Please design the piece between a robot's last joint and its tools. Datum: the joint's output face is z = 0, and tools sit on the +z side.

Joint side: a steel ring of 40 mm outside diameter with six M4 threads on a 23 mm circle, the first at 30°. Around it stands a fixed bearing drum, 53 mm across, that ends at z = -2. It must not be touched.

Tool side: ISO 9409-1-50-4-M6. That means a 63 mm face, a 31.5 mm centring recess, four M6 on 50 mm at 45°, and a 6 mm pin hole on the same circle at 0°. Tools bring a centring spigot up to 5 mm long.

Tools weigh up to 5 kg; the joint peaks at 36 N m. The tool face should lie no further out than z = 20. Tools are changed often. Quantity: 40 a year.

Everything here is round or on a circle, so the flange is turned from 6061-T6 bar and drilled. Anodising protects faces that see frequent tool changes.

The thickness is a sum. A 5 mm web sits on the output ring, the M4 heads above it take 4 mm, and the recess stays free for another 6 mm, enough for a 5 mm spigot. That makes 15 mm, within the limit of 20.

Underneath, a recess 1.5 mm deep and 40.04 mm wide centres the flange on the ring. Its rim ends at z = -1.5, which leaves 0.5 mm to the fixed drum.

The M6 threads are blind, with 10 mm of thread in holes drilled 13 mm deep. Threads that run right through would open over the fixed drum: a tool screw that goes more than 17 mm into the flange would touch it and could jam the joint. The blind holes leave 2 mm of metal under the drill's point, and a screw that is too long stops there. The pin hole is reamed 7 mm deep. The web has no centre hole, so nothing dropped into the recess reaches the joint.

The part in CadQuery (millimetres):

```python
"""Tool flange."""

import cadquery as cq

FIT = 0.04
LEAD_IN = 0.5
PILOT = 1.5  # depth of the recess that centres the flange on the joint's output ring

RING = 40  # output ring and its screws
OUT_CIRCLE = 23
OUT_BOLTS = 6
WEB = 5  # thickness of the flange's plate under the heads of the output screws

FLANGE_THICK = 15
ISO_CIRCLE = 50
ISO_RECESS = 31.5
ISO_FLANGE = 63
PITCH = 1  # M6
CLEAR = 4.5  # M4

body = (
    cq.Workplane("XY", origin=(0, 0, -PILOT))
    .circle(ISO_FLANGE / 2)
    .extrude(PILOT + FLANGE_THICK)
    .faces(">Z").workplane()
    .hole(ISO_RECESS, FLANGE_THICK - WEB)
    .faces("<Z or >Z").edges()
    .chamfer(LEAD_IN)
)

# recess for the output ring
body = (
    body.faces("<Z").workplane()
    .hole(RING + FIT, PILOT)
    .faces("<Z").edges(cq.selectors.RadiusNthSelector(0))
    .chamfer(0.4)
)

# output screws
body = (
    body.faces(">Z").workplane()
    .polarArray(OUT_CIRCLE / 2, 180 / OUT_BOLTS, 360, OUT_BOLTS)
    .hole(CLEAR)
)

# M6 threads, with the run-out of the tap drill
body = (
    body.faces(">Z").workplane()
    .polarArray(ISO_CIRCLE / 2, 45, 360, 4)
    .cboreHole(6 - PITCH, 6, 10, 10 + 3 * PITCH)  # blind, so that no tool screw reaches the fixed drum
)

# reamed dowel hole
result = (
    body.faces(">Z").workplane()
    .pushPoints([(ISO_CIRCLE / 2, 0)])
    .cboreHole(5.8, 6, 7, 8)
)
```
